One pivot of a lifting arm also carries its parking lock, a toggle clamp that drives a Ø12 plunger down into the block below. I need the piece that both caps the pivot and holds the clamp's lid up. 25 a year.

Zero is the fork plate's top on the pivot's axis; angles run from the link's length.
- Plate: 20 thick, bore Ø40, M6 threads 31 mm to each side, at ±90°.
- Bearing inner ring, bore 30: upper face at -29. A lip seal for 40 mm runs above it.
- Shaft: Ø30, ending at -7, pulled up by a countersunk M12 screw.
- Lid: Ø112, seated at +66, with three M5 screws on a 49 mm radius at 0, 120 and 240°.
- Plunger: 36 mm from the axis at 50°, moving freely.

The shaft pushes sideways with 7 kN. Tools must reach all pivot screws before the lid goes on.

The pivot needs a cap and the clamp needs a tower on the same axis, so I make them one piece: a cup with a sleeve beneath it.

The sleeve is 39.97 in diameter and 29 long, with a Ø30 socket 22 deep. It guides the shaft, bears on the inner ring and runs in the seal. Over 20 mm of plate, 7 kN presses with 9 MPa.

The cup is Ø110, just inside the lid's rim, and 66 tall. Its wall is 11 thick, because the M5 threads on 49 mm radius need metal on both sides. Inside, Ø88 leaves 1.7 mm beyond the plunger's hole and room for a key to every screw. The floor is 5 thick, with the M6 heads sunk into it and a Ø12.5 hole for the plunger. The M12 head sinks into the 12 mm of solid metal above the socket.

C45 is turned in two chuckings, then drilled and tapped in a jig. Blackening protects it without building up on the fits.

The model, in build123d:

```python
"""Lock drum. The outer shoulder's upper cap, drawn up into a drum that carries the parking lock."""

import math
from build123d import *

UP = (0, 0, 1)
HIGH = (Align.CENTER, Align.CENTER, Align.MAX)
CUT = Mode.SUBTRACT
PITCH = {3: 0.5, 4: 0.7, 5: 0.8, 6: 1.0, 8: 1.25, 10: 1.5, 12: 1.75, 16: 2.0, 20: 2.5}
TAP_DRILL = {3: 2.5, 4: 3.3, 5: 4.2, 6: 5.0, 8: 6.8, 10: 8.5, 12: 10.2, 16: 14.0, 20: 17.5}
CLEAR = {3: 3.4, 4: 4.5, 5: 5.5, 6: 6.6, 8: 9.0, 10: 11.0, 12: 13.5, 16: 17.5, 20: 22.0}
SINK = 2.24  # ISO 10642 head, in thread diameters
PLATE_T = 20
BLOCK_GAP = 1
PIVOT_D = 30
SLEEVE_D = 40
CAP_FLANGE = 5
CAP_SOCKET = 22
SEAT_DEPTH = 25
BEARING_T = 17
CAP_SLEEVE = PLATE_T + BLOCK_GAP + SEAT_DEPTH - BEARING_T
RUN_FIT = 0.03
CAP_SCREWS = [(0, 31), (0, -31)]
STOP_R = 36
DRUM_D = 110
DRUM_H = 66
DRUM_WALL = 11
DRUM_SCREW_R = 49
DRUM_SCREW_ANGLES = (0, 120, 240)
LOCK_ANGLE = 50
LOCK_HOLE = (12.5, 10)


def seat(at, way):
    """A place on a face that looks that way."""
    return Location(Plane(at, z_dir=way))


def polar(r, angle, *z):
    return (r * math.cos(math.radians(angle)), r * math.sin(math.radians(angle)), *z)


def holes(points, way, d, depth):
    """Holes into a face that looks that way."""
    with Locations(*[seat(p, way) for p in points]):
        Cylinder(d / 2, depth, align=HIGH, mode=CUT)


def blind_taps(points, way, m, depth):
    """Blind threads, drilled three pitches deeper."""
    holes(points, way, m, depth)
    holes(points, way, TAP_DRILL[m], depth + 3 * PITCH[m])


def countersunk(points, way, m, depth):
    holes(points, way, CLEAR[m], depth)
    with Locations(*[seat(p, way) for p in points]):
        Cone(CLEAR[m] / 2, SINK * m / 2, (SINK * m - CLEAR[m]) / 2, align=HIGH, mode=CUT)


def half_section(*points):
    """The section of a round piece, as (radius, height)."""
    with BuildSketch(Plane.XZ) as section:
        Polygon(*points, align=None)
    return section.sketch


DRUM_PIN_AT = polar(STOP_R, LOCK_ANGLE)


def cap_sleeve(length):
    """What the drum has below its floor: the sleeve that bears on the inner ring, and the socket for the shaft."""
    r, bore = (SLEEVE_D - RUN_FIT) / 2, PIVOT_D / 2
    return [(0, CAP_SOCKET - length), (bore, CAP_SOCKET - length), (bore, 0.5 - length), (bore + 0.5, -length), (r - 0.8, -length), (r, 0.8 - length), (r, 0)]


DRUM_SCREWS = [polar(DRUM_SCREW_R, a) for a in DRUM_SCREW_ANGLES]

r = DRUM_D / 2
with BuildPart() as drum:
    revolve(half_section(*cap_sleeve(CAP_SLEEVE), (r - 1, 0), (r, 1), (r, DRUM_H), (r - DRUM_WALL, DRUM_H), (r - DRUM_WALL, CAP_FLANGE), (0, CAP_FLANGE)), Axis.Z)
    countersunk([(0, 0, CAP_FLANGE)], UP, 12, CAP_SLEEVE)
    countersunk([(*p, CAP_FLANGE) for p in CAP_SCREWS], UP, 6, CAP_FLANGE)
    holes([(*DRUM_PIN_AT, CAP_FLANGE)], UP, LOCK_HOLE[0], CAP_FLANGE)
    blind_taps([(*p, DRUM_H) for p in DRUM_SCREWS], UP, 5, 12)

result = drum.part
```
